This link swings a wafer tool between two upright axes 177.8 mm apart, bearing 11 N m of bending, and must pass a wall 53.8 mm from its shoulder axis. On its upper face it meets a shoulder hub (14 x 3 mm pilot, 36 mm face, six M5 and two 4 mm pins on 27 mm), a 76.2 mm cable spool 8.5 mm down (three M3 on 68 mm), a fixed 79.9 mm skirt 3.5 mm down, and one 6 mm stop pin 44.5 mm out, or three for less travel. At the wrist: a bearing housing with a 37 x 16 mm pilot (six M3 on 46 mm) and a 68 mm can (three M2.5 on 61 mm); below, a stop box with four fixings in line, 55 mm from the wrist axis; on one edge, a tool socket with a 3.2 x 6.8 mm plug. Flat cables, two layers of 1 mm in two lanes within 23 mm, cross it under cover. Two cable clamps and the arm's earth lug take one M3 each in the channels' floor. The link also earths the can, the tool socket and the bearing housing, and needs bare metal under each of them and under the lug. Clean room, 200 a year.

The two joints must stay parallel and 177.8 mm apart, so both seats are milled in one set-up, in 6061-T6 for low turning mass. The thickness is 16 mm, the length of the wrist's pilot.

The plan tapers from a radius of 50.8 mm at the shoulder, which passes the wall by 3 mm, to 36 mm at the wrist.

Spool pocket and cable channels are 8.5 mm deep and leave a 7.5 mm floor. Beside the hub that floor is 67 mm wide. If it took the whole 11 N m alone, it would see 18 MPa, far below the alloy's yield.

A 6 mm rib parts the two cable lanes and carries the threads of the cover strip, which lies flush in a 2.5 mm recess. The round well beside the tool socket's lead hole reaches 14.5 mm from the centre line; the strip's straight edge, at 12.7 mm, would leave a slit 1.8 mm wide open to the clean room. So the recess has a round ear there, for a strip that reaches 16 mm from the centre line and lies on 1.5 mm of ledge round the well. The strip's designer is asked for the matching ear, 13 mm across and concentric with the well. The hub's pin holes are 4.05 mm: the pilot centres, and the pins only set the angle. Two spare holes take extra stop pins for a shorter travel.

CAD program (CadQuery, mm):

```python
"""Link."""

import math
import cadquery as cq

PITCH = {2: 0.4, 2.5: 0.45, 3: 0.5, 4: 0.7, 5: 0.8, 6: 1}
CLEAR = {2: 2.4, 2.5: 2.9, 3: 3.4, 4: 4.5, 5: 5.5}
SINK = {2.5: (5, 3), 3: (6, 3.5), 4: (8, 4.5), 5: (9.5, 5.5)}  # counterbores: diameter, depth
PRESS = 0.02  # the reamer for a pressed pin is so much under size
LEAD = 0.5  # the holes for the hub's pins are so much deeper than the pins reach


def polar(radius, angle):
    return radius * math.cos(math.radians(angle)), radius * math.sin(math.radians(angle))


def circle_of(diameter, count, first=0):
    return [polar(diameter / 2, first + 360 * k / count) for k in range(count)]


COIL_R = 40
HUB_PILOT = 14
HUB_PILOT_L = 3
HUB_DRUM = 36
HUB_PCD = 27
HUB_SCREW = 5
HUB_PIN_L = 16
HUB_PIN_HOLE = 4.05  # in the link: the pilot centres it, and the pins only clock it
HUB_SCREWS, HUB_PINS = circle_of(HUB_PCD, 6), circle_of(HUB_PCD, 3, 90)[:2]  # the pins stand a third of a turn apart, so that the link fits one way only
STOP_R = 44.5
STOP_AT = 40
STOP_SPARE = 75
STOP_PIN = 6
STOP_PIN_IN = 13.4
STOP_HOLES = [polar(STOP_R, STOP_AT + side * STOP_SPARE) for side in (0, -1, 1)]
CASSETTE_D = 2 * COIL_R - 0.1
SKIRT = 3.5
SKIRT_PLAY = 0.5
SPOOL_D = 76.2
SPOOL_SCREWS = [polar(34, angle) for angle in (-30, 30, 180)]
SPAN, LINK_R1, LINK_R2, LINK_EDGE = 177.8, 50.8, 36, 0.8
LINK_T = 16
TAPER = math.degrees(math.asin((LINK_R1 - LINK_R2) / SPAN))
STRIP_W, STRIP_STEP, STRIP_WIDE, STRIP_CORNER, STRIP_SEAM = 25.4, 135, 22.2, 2.6, 0.3
STRIP_SCREWS = [(60 + 36 * k, 0) for k in range(3)]
STRIP_T, STRIP_FROM, STRIP_TO = 2.5, 38, 157
WELL, WELL_D, WELL_LEDGE = (141.5, 9.5), 10, 1.5  # the cover strip lies on so much ledge round the well
CHANNEL_W, CHANNEL_DEPTH, CHANNEL_CORNER = 23.2, 8.5, 3.2
RIB_W, RIBS = 6, [(55, 108), (120, 137)]
COIL_POCKET, SKIRT_RECESS, HUB_SEAT = SPOOL_D + 0.4, CASSETTE_D + 2 * SKIRT_PLAY, HUB_DRUM + 0.2
BAY_FROM, BAY_WIDE, CHANNEL_TO = 137, 20.5, SPAN - 10
BOND_ON_LINK = (151, -16.5)
LINK_CLAMPS = [(49.5, 0), (114, 0)]
SOCKET_AT = 141.5
SOCKET_SCREWS = (-14.2, 12.5)
SOCKET_LEAD = 6.4
SOCKET_LEAD_D = 7.6
CAN_SCREWS = [polar(30.5, angle) for angle in (15, 135, 265)]  # uneven, so that the can fits one way only
WRIST_PILOT = 37
WRIST_PCD = 46
WRIST_SCREWS, SPINDLE_SCREWS = circle_of(WRIST_PCD, 4, 45), circle_of(WRIST_PCD, 4)[:2]  # the latter hold the bearing housing while the shaft goes in
STOP_FIXING = 55
DOWEL = 4
DOWEL_L = 12
STOP_SCREWS, STOP_DOWELS = [[(STOP_FIXING, side * y) for side in (-1, 1)] for y in (26, 16)]
TAPPED = {"strip": 8.5, "link clamp": 5.3, "socket": 6, "stop": 6.5}


def above(z, points=((0, 0),)):
    """Places on a face that looks toward +z."""
    return cq.Workplane("XY", origin=(0, 0, z)).pushPoints(points)


def below(z, points=((0, 0),)):
    """Places on a face that looks toward -z."""
    plane = cq.Plane(origin=(0, 0, z), xDir=(1, 0, 0), normal=(0, 0, -1))
    return cq.Workplane(plane).pushPoints([(x, -y) for x, y in points])


def shifted(points, x):
    return [(u + x, v) for u, v in points]


def drill_depth(d, depth):
    """The core hole under a blind thread."""
    return depth + 2 * PITCH[d]


def drilled(body, places, d, depth):
    return body.cut(places.circle(d / 2).extrude(-depth))


def tapped(body, places, d, depth):
    body = drilled(body, places, d, depth)
    return drilled(body, places, d - PITCH[d], drill_depth(d, depth))


def counterbored(body, places, d, depth):
    body = drilled(body, places, CLEAR[d], depth)
    return drilled(body, places, *SINK[d])


EDGE_AT = cq.Plane(
    origin=(SOCKET_AT, (LINK_R1 - SOCKET_AT * math.sin(math.radians(TAPER))) / math.cos(math.radians(TAPER)), -LINK_T / 2),
    xDir=(*polar(1, -TAPER), 0),
    normal=(*polar(1, 90 - TAPER), 0),
)


def on_link_edge(xs):
    return cq.Workplane(EDGE_AT).pushPoints([(x, 0) for x in xs])


def link_blank():
    flank = 90 - TAPER
    (x1, y1), (x2, y2) = polar(LINK_R1, flank), polar(LINK_R2, flank)
    return (
        cq.Workplane("XY")
        .moveTo(x1, y1)
        .threePointArc((-LINK_R1, 0), (x1, -y1))
        .lineTo(SPAN + x2, -y2)
        .threePointArc((SPAN + LINK_R2, 0), (SPAN + x2, y2))
        .close()
        .extrude(-LINK_T)
        .faces("|Z")
        .edges()
        .chamfer(LINK_EDGE)
    )


def strip_pocket(seam=0):
    half, wide, step = STRIP_W / 2 + seam, STRIP_WIDE + seam, STRIP_STEP - seam
    start, end = STRIP_FROM - seam, STRIP_TO + seam
    # the ear that covers the well
    ear = cq.Workplane("XY").moveTo(*WELL).circle(WELL_D / 2 + WELL_LEDGE + seam).extrude(-STRIP_T)
    return (
        cq.Workplane("XY")
        .polyline([(start, -half), (step, -half), (step, -wide), (end, -wide), (end, half), (start, half)])
        .close()
        .extrude(-STRIP_T)
        .edges("|Z")
        .fillet(STRIP_CORNER)
        .union(ear)
    )


def channel_pocket():
    """The spool's pocket round the hub, two cable channels, and the bay under the can."""
    bay_to = STRIP_TO + STRIP_SEAM
    channel = cq.Workplane("XY").center(CHANNEL_TO / 2, 0).rect(CHANNEL_TO, CHANNEL_W).extrude(-CHANNEL_DEPTH)
    bay = (
        cq.Workplane("XY")
        .center((BAY_FROM + bay_to) / 2, -BAY_WIDE / 2)
        .rect(bay_to - BAY_FROM, BAY_WIDE)
        .extrude(-CHANNEL_DEPTH)
    )
    pocket = (
        cq.Workplane("XY")
        .circle(COIL_POCKET / 2)
        .extrude(-CHANNEL_DEPTH)
        .union(channel)
        .union(bay)
        .edges("|Z")
        .fillet(CHANNEL_CORNER)
        .union(cq.Workplane("XY").moveTo(*WELL).circle(WELL_D / 2).extrude(-CHANNEL_DEPTH))
        .cut(cq.Workplane("XY").circle(HUB_SEAT / 2).extrude(-CHANNEL_DEPTH))
    )
    for start, end in RIBS:
        rib = cq.Workplane("XY").center((start + end) / 2, 0).slot2D(end - start, RIB_W).extrude(-CHANNEL_DEPTH)
        pocket = pocket.cut(rib)
    return pocket


def skirt_recess():
    return cq.Workplane("XY").circle(SKIRT_RECESS / 2).circle(HUB_SEAT / 2).extrude(-SKIRT - SKIRT_PLAY)


def under_stop(points):
    return below(-LINK_T, [(SPAN - x, y) for x, y in points])


LEAD_HOLE_L = 29

link = link_blank().cut(strip_pocket(STRIP_SEAM)).cut(channel_pocket()).cut(skirt_recess())
link = drilled(link, above(0), HUB_PILOT, HUB_PILOT_L + 0.5)
link = drilled(link, above(0, [(SPAN, 0)]), WRIST_PILOT, LINK_T)
link = drilled(link, above(0, HUB_PINS), HUB_PIN_HOLE, HUB_PIN_L / 2 + LEAD)
link = drilled(link, above(0, STOP_HOLES), STOP_PIN - PRESS, STOP_PIN_IN)
link = tapped(link, above(-STRIP_T, STRIP_SCREWS), 3, TAPPED["strip"])
link = tapped(link, above(-CHANNEL_DEPTH, [*LINK_CLAMPS, *SPOOL_SCREWS, BOND_ON_LINK]), 3, TAPPED["link clamp"])
link = counterbored(link, below(-LINK_T, HUB_SCREWS), HUB_SCREW, LINK_T)
link = counterbored(link, below(-LINK_T, shifted(WRIST_SCREWS + SPINDLE_SCREWS, SPAN)), 3, LINK_T)
link = counterbored(link, below(-LINK_T, shifted(CAN_SCREWS, SPAN)), 2.5, LINK_T)
link = drilled(link, under_stop(STOP_DOWELS), DOWEL - PRESS, DOWEL_L / 2)
link = tapped(link, under_stop(STOP_SCREWS), 3, TAPPED["stop"])
link = tapped(link, on_link_edge(SOCKET_SCREWS), 2.5, TAPPED["socket"])
link = drilled(link, on_link_edge([SOCKET_LEAD]), SOCKET_LEAD_D, LEAD_HOLE_L)
# the drill's point; the hole cuts 3.3 into the channel's floor and leaves 4.2
drill_point = cq.Solid.makeCone(
    SOCKET_LEAD_D / 2,
    0,
    0.3 * SOCKET_LEAD_D,
    pnt=EDGE_AT.toWorldCoords((SOCKET_LEAD, 0, -LEAD_HOLE_L)),
    dir=EDGE_AT.zDir * -1,
)
link = link.cut(cq.Workplane(obj=drill_point))

result = link
```
